The first stage of a hoist's reducer needs a driven wheel that can slip when the lift is blocked. It meshes with a hardened pinion of 22 teeth, module 2.5 and 31 mm face width, at 135 mm centres, and is gripped by a bought friction hub: a 58 mm seat, two linings of 58 × 88 × 3 mm, and pressure faces 88 mm across that clamp a plate 12 mm thick, in line with the middle of the pinion. The hub slips at 55 N·m; the wheel turns at 363 rpm in gear oil, and 200 are made a year.

The centres ask for 2 × 135 / 2.5 − 22 = 86 teeth. The wheel is 26 mm wide, so the 31 mm pinion overlaps it by 2.5 mm on each side.

The hub clamps only 12 mm, so I turn a recess 7 mm deep into both faces and leave a 12 mm web in the middle. The recesses are 92 mm across, 2 mm clear all round the linings. This keeps the grip in the plane of the teeth, and tooth force doesn't tilt the wheel on its seat.

At 55 N·m the teeth carry only 55 / 0.1075 = 512 N, so they need no case-hardening. The wheel is turned and hobbed from a slice of quenched and tempered 42CrMo4, and the linings run on the turned faces of its web. Outside the recesses the disc stays solid.

The model, in FreeCAD:

```python
"""Lay wheel."""

import math
import FreeCAD as App
import Part
from FreeCAD import Vector

FAST_M = 2.5
FAST_TEETH = (22, 86)
BACKLASH = 0.12
LAY_WHEEL_W = 26
CLUTCH_D = 88
CLUTCH_SEAT = 58
LAY_WEB = 12


def half_section(points):
    """(radius, z) corners on the XZ plane."""
    corners = [Vector(r, 0, z) for r, z in points]
    return Part.Face(Part.makePolygon(corners + corners[:1]))


def gear_section(module, teeth):
    """Involute teeth of 20 degrees, the first on +X."""
    pitch, alpha = module * teeth / 2, math.radians(20)
    base, tip, root = pitch * math.cos(alpha), pitch + module, pitch - 1.25 * module

    def flank(r, side, turn):
        pressure = math.acos(min(base / r, 1))
        half = (math.pi * module / 2 - BACKLASH) / (2 * pitch) + math.tan(alpha) - alpha - math.tan(pressure) + pressure
        return Vector(r * math.cos(turn + side * half), r * math.sin(turn + side * half), 0)

    def flank_edges(side, turn):
        edges = []
        if root < base:
            edges.append(Part.makeLine(flank(root, side, turn), flank(base, side, turn)))
        curve = Part.BSplineCurve()
        curve.interpolate([flank(r, side, turn) for r in radii])
        edges.append(curve.toShape())
        return edges

    start, step = max(base, root), 2 * math.pi / teeth
    radii = [start + (tip - start) * (k / 5) ** 1.5 for k in range(6)]
    edges = []
    for turn in (k * step for k in range(teeth)):
        edges += flank_edges(-1, turn)
        edges.append(Part.Arc(flank(tip, -1, turn), flank(tip, 0, turn), flank(tip, 1, turn)).toShape())
        edges += flank_edges(1, turn)[::-1]
        edges.append(Part.Arc(flank(root, 1, turn), flank(root, 0, turn + step / 2), flank(root, -1, turn + step)).toShape())
    return Part.Face(Part.Wire(edges))


def lay_wheel():
    """Origin: its underside. It sits on the slip hub, between the linings."""
    bore, recess = CLUTCH_SEAT / 2, CLUTCH_D / 2 + 2
    z0, z1 = (LAY_WHEEL_W - LAY_WEB) / 2, (LAY_WHEEL_W + LAY_WEB) / 2
    wheel = gear_section(FAST_M, FAST_TEETH[1]).extrude(Vector(0, 0, LAY_WHEEL_W))
    # the bore with its chamfers, and the recess on either side of the web
    hollow = half_section([(0, -1), (recess, -1), (recess, z0), (bore + 0.5, z0), (bore, z0 + 0.5),
                           (bore, z1 - 0.5), (bore + 0.5, z1), (recess, z1), (recess, LAY_WHEEL_W + 1),
                           (0, LAY_WHEEL_W + 1)])
    return wheel.cut(hollow.revolve(Vector(0, 0, 0), Vector(0, 0, 1), 360))


result = lay_wheel()
Part.show(result)
```
